- Carries a track's drive wheel and brings it the motor's torque.
- Datum: z outward along the axle from the side wall's outer face.
- Motor shaft: 6 mm, ending at z = 8, with a flat 2.5 mm from the axis over its last 12 mm. It may carry torque only, no belt pull.
- Two ball bearings, 12 x 21 x 5 mm, side by side from z = 6 to 16 in a fixed housing. The housing's bore is 19.5 mm behind them and it ends at z = 18.
- A hexagon key can enter the housing at z = 2.5 from two directions, square to each other.
- Wheel: 8 mm centre bore, inner face at z = 22, web 5 mm thick, two M3 clearance holes 10 mm from the axis.
- Loads: 2.2 N m peak; 100 N of belt pull at z = 26.
- Number a year: 10.

The belt's pull has to end in the bearings, so the hub is a stepped shaft turned from free-machining stainless bar. The seat is 12.01 mm, a light press in the inner rings. A 14.5 mm shoulder stops them outside, and a circlip groove at z = 4.9 to 6 holds them inside.

The motor shaft enters a 6 mm bore that goes 3 mm deeper than the shaft's tip. Two M3 set screws at z = 2.5 hold it, one on the flat and one square to it. The wall there is 3 mm, six turns of thread.

Outside the housing a 28 mm flange, 3.5 mm thick, backs the wheel. A spigot just under 8 mm centres it, so its two M3 screws only clamp and drive. At 2.2 N m each takes 2200 / 20 = 110 N. The flange starts at z = 18.5 and runs half a millimetre clear of the housing.

The model, in build123d:

```python
"""Drive hub."""

from build123d import *

LEAD_IN = 0.5
WHEEL_WEB = 22
B6801 = (12, 21, 5)
CLIP_12 = (11.5, 1.1, 1)
MOTOR_SHAFT_D = 6
SEAT_START = 6
SEAT_END = SEAT_START + 2 * B6801[2]
HUB_START, HUB_BORE_END, HUB_SET_Z, HUB_SHOULDER_D, HUB_FLANGE_D, HUB_FLANGE_Z = -4, 11, 2.5, 14.5, 28, 18.5
HUB_SPIGOT_D, HUB_END, WHEEL_SCREW_R = 8, 28, 10
HUB_SET_ANGLES = (180, 90)  # one set screw on the motor shaft's flat, one square to it
SLIP, STEEL_PRESS = 0.04, 0.01


def facing(at, way):
    return Plane(at, z_dir=way).location


def steps(*rows, mode=Mode.ADD):
    """Adds to a half section the steps (diameter, from, to) of a round piece."""
    for d, start, end in rows:
        with Locations((0, start)):
            Rectangle(d / 2, end - start, align=(Align.MIN, Align.MIN), mode=mode)


def corners(section, *places):
    """The corners of a half section at (diameter, height)."""
    return [section.vertices().sort_by_distance((d / 2, z, 0))[0] for d, z in places]


def pilot(d, depth):
    """The room of a blind hole under the origin, with the drill's point."""
    with BuildPart(mode=Mode.PRIVATE) as drill:
        with BuildSketch(Plane.XZ):
            Polygon((0, 1), (0, -depth - 0.3 * d), (d / 2, -depth), (d / 2, 1), align=None)
        revolve(axis=Axis.Z)
    return drill.part


def set_screw_place(angle, r):
    """On the line of one of a drive hub's set screws, its z pointing away from the axle."""
    outward = Vector(1, 0).rotate(Axis.Z, angle)
    return facing(outward * r + Vector(0, 0, HUB_SET_Z), outward)


spigot, bore = HUB_SPIGOT_D - SLIP, pilot(MOTOR_SHAFT_D, HUB_BORE_END - HUB_START)
with BuildPart() as hub:
    with BuildSketch(Plane.XZ) as half:
        steps((CLIP_12[0], HUB_START, SEAT_START), (B6801[0] - SLIP, HUB_START, SEAT_START - CLIP_12[1]), (B6801[0] + STEEL_PRESS, SEAT_START, SEAT_END))
        steps((HUB_SHOULDER_D, SEAT_END, HUB_FLANGE_Z), (HUB_FLANGE_D, HUB_FLANGE_Z, WHEEL_WEB), (spigot, WHEEL_WEB, HUB_END))
        chamfer(corners(half, (B6801[0], HUB_START), (spigot, HUB_END), (HUB_FLANGE_D, WHEEL_WEB)), LEAD_IN)
    revolve(axis=Axis.Z)
    with Locations(facing((0, 0, HUB_START), (0, 0, -1))):
        add(bore, mode=Mode.SUBTRACT)
        CounterSinkHole(1, MOTOR_SHAFT_D / 2 + LEAD_IN, MOTOR_SHAFT_D, 90)
    with Locations((-WHEEL_SCREW_R, 0), (WHEEL_SCREW_R, 0)):
        Hole(3 / 2, 2 * HUB_END)  # M3
    with Locations(*[set_screw_place(angle, B6801[0] / 2) for angle in HUB_SET_ANGLES]):
        Hole(3 / 2, B6801[0] / 2 - 1)  # M3

result = hub.part
```
